- What it does: anchors the end of a throttle cable's sheath, so that the pedal pulls only the inner wire.
- It stands on a 32 mm frame tube that runs fore and aft. Datum: the tube's centre.
- The cable runs parallel to the tube, 20 mm to the left and 25 mm above, straight from the pedal's eye 91 mm behind.
- The sheath ends in an M8 thread with two nuts for adjustment.
- Pull: under 100 N, along the cable. The pedal has its own stop for a stamping foot.
- Under the hood, damp and dusty; 2,000 a year.

The cable passes 32 mm from the tube's centre, so a short flat lug square to the cable reaches it. It is 3 mm S355, laser cut, welded to the tube and powder coated.

Its foot is cut to the tube's 16 mm radius and touches over about 26 mm of arc, which places it and gives the weld its length. The lug leans 39 degrees from upright, straight at the cable. An 8.4 mm hole takes the M8 thread, with 9.8 mm of steel round it. From the hole's centre to the tube is 16 mm, so an M8 nut turns clear of the weld.

The pull bends the plate flatwise. At the foot's narrowest, about 23 mm wide, 100 N on 21 mm gives 2.1 N·m and some 60 MPa.

The part in FreeCAD (millimetres):

```python
"""Throttle tab."""

from math import atan2, degrees, hypot

import FreeCAD as App
import Part
from FreeCAD import Vector

NOSE_Y = 260
COWL_Z = 960
PEDAL_Y = (368, 280)
THROTTLE_EYE = (PEDAL_Y[1], COWL_Z + 25)  # y, z

thick = 3
eye = (THROTTLE_EYE[0] - NOSE_Y, THROTTLE_EYE[1] - COWL_Z)
hole = 8.4
r = 14
foot = 10

reach = hypot(*eye)
corners = [(-foot, 4), (foot, 4), (r, 22), (r, reach + r), (-r, reach + r), (-r, 22)]
holes = [
    Part.makeCylinder(d / 2, 2 * thick, Vector(0, -thick, z), Vector(0, 1, 0))
    for d, z in ((32, 0), (hole, reach))
]


def cross_edges(shape, z):
    """Edges that run through the thickness at height z."""
    return [
        e
        for e in shape.Edges
        if abs(e.CenterOfMass.y) < 1 and abs(e.CenterOfMass.z - z) < 0.01
    ]


points = [Vector(x, -thick / 2, z) for x, z in corners]
outline = Part.makePolygon(points + points[:1])
blank = Part.Face(outline).extrude(Vector(0, thick, 0))
blank = blank.makeFillet(10, cross_edges(blank, 22))
blank = blank.makeFillet(r - 1, cross_edges(blank, reach + r))
blank = blank.cut(holes)

result = blank.rotated(Vector(0, 0, 0), Vector(0, 1, 0), degrees(atan2(*eye)))
Part.show(result)
```
